Lower leg of an ant-like walking robot, from the knee block to the floor. It should look like an insect's claw.

- Datum: knee axis at x = y = 0. The claw lies with one flat side on the knee block, at z = 0, and may extend only towards -z.
- The block ends at x = -39. The knee servo's case stands in the way from x = -30.3 towards the axis.
- Two M3 bolts at x = -34.85, y = ±5. The block has seats round them, 5 mm wide and 3.7 mm deep, for ring dowels 7 mm long.
- Centre of the tip: x = -142, y = 60.5.
- Loads at the tip: 8.4 N in the plane of the claw, from the stalled knee, and 11 N square to it. The floor also pushes up with 33 N in the plane of the claw, about 10° off the line from the tip to the knee axis.
- It meets hard indoor floors, and it is the part most likely to break. Owners make spares at home, where many have a desktop printer with a 200 mm bed.
- 120 a year.

With so little room beside the servo, the claw overlaps the block by just 8.4 mm, and everything hangs on the two bolts. The sideways 11 N is the hard case: at the bolts it bends the claw with 11 x 107 = 1,180 N mm. With the dowel seats and a 2 mm hole between them taken off the 23 mm width, 11 mm of width is left, 8 mm thick: 1180 / (11 x 8² / 6) = 10 MPa, which PETG carries. The floor's 33 N bends the claw across its width, where the same section has a modulus of 516 mm³. Even at the longest lever it could have from the bolts, 33 x 123 = 4,060 N mm, it makes only 4060 / 516 = 8 MPa.

Against turning in its own plane, the claw has a reamed 5 mm seat for a ring dowel round each bolt.

It is printed flat, so the layers follow the curve and the knee's load doesn't pull them apart. At about 116 mm long it fits the bed easily. Two smooth curves run from the root to a rounded tip of 4.5 mm radius, and the long edges are rounded 2.5 mm. The root stops 0.3 mm short of the servo's case.

The part in build123d (millimetres):

```python
"""Claw. In the knee servo's x and y; the face against the cradle is z = 0."""

from functools import cache
from build123d import *

DOWN = (Align.CENTER, Align.CENTER, Align.MAX)
CUT = Mode.SUBTRACT
LEAD_IN = 0.4
SERVO_L = 40.4
SERVO_NOSE = 10.1  # from the output to the near end of the case
SERVO_MID = SERVO_NOSE - SERVO_L / 2
EAR_PITCH = (49.5, 10)
EAR_HOLES = [(SERVO_MID + end * EAR_PITCH[0] / 2, side * EAR_PITCH[1] / 2) for end in (1, -1) for side in (1, -1)]
REAR_EAR = (SERVO_MID - EAR_PITCH[0] / 2, 0)
EAR_SEAT = 5
BAND = 12
CLAW_T, CLAW_EDGE_R = 8, 2.5
CLAW_ROOT, CLAW_ROOT_W = SERVO_NOSE - SERVO_L - 0.3, 23
CLAW_TIP, CLAW_TIP_R = (-142, 60.5), 4.5
CLAW_OUTER = [(-66, -9), (-97, 2.5), (-123.5, 23)]
CLAW_INNER = [(-62, 14.5), (-93.5, 26), (-120, 44.5)]
CLAW_TIP_SLANT = 53
CLAW_SCREWS = EAR_HOLES[2:]
CLAW_HOLE = 3.4
SLEEVE_REAM, SLEEVE_SEAT, SLEEVE_DRILL, SLEEVE_DEPTH = 5, 3.7, 4.8, 4.2


@cache
def bore(*steps):
    """A stepped hole down from z = 0, with a lead-in: (diameter, depth) for each step."""
    mouth, points, top = steps[0][0] / 2, [], LEAD_IN
    for diameter, depth in steps:
        points += [(diameter / 2, -top), (diameter / 2, -depth)]
        top = depth
    with BuildPart() as hole:
        with BuildSketch(Plane.XZ):
            Polygon((0, 0), (mouth + LEAD_IN, 0), *points, (0, -top), align=None)
        revolve(axis=Axis.Z)
    return hole.part


def sleeve_seat():
    """Reamed for a claw's ring dowel; the bolt's hole goes on through."""
    with BuildPart() as seat:
        add(bore((SLEEVE_REAM, SLEEVE_SEAT), (SLEEVE_DRILL, SLEEVE_DEPTH), (CLAW_HOLE, BAND + EAR_SEAT)))
        with Locations((0, 0, -SLEEVE_DEPTH)):  # the drill's point
            Cone(0, SLEEVE_DRILL / 2, 0.3 * SLEEVE_DRILL, align=DOWN)
    return seat.part


tip = Vector(CLAW_TIP)
way = Vector(-1, 0).rotate(Axis.Z, -CLAW_TIP_SLANT)
flanks = [way.rotate(Axis.Z, side * 80) for side in (1, -1)]
with BuildPart() as claw:
    with BuildSketch():
        with BuildLine():
            for side, flank, points in zip((-1, 1), flanks, (CLAW_OUTER, CLAW_INNER)):
                Spline((CLAW_ROOT, side * CLAW_ROOT_W / 2), *points, tip + flank * CLAW_TIP_R, tangents=[(-1, 0), flank.rotate(Axis.Z, side * 90)])
            ThreePointArc(*[tip + v * CLAW_TIP_R for v in (flanks[0], way, flanks[1])])
            Line((CLAW_ROOT, -CLAW_ROOT_W / 2), (CLAW_ROOT, CLAW_ROOT_W / 2))
        make_face()
    extrude(amount=-CLAW_T)
    fillet(claw.edges().filter_by(GeomType.LINE, reverse=True), CLAW_EDGE_R)
    with Locations(*CLAW_SCREWS):
        add(sleeve_seat(), mode=CUT)
    with Locations(REAR_EAR):
        Hole(1)

result = claw.part
```
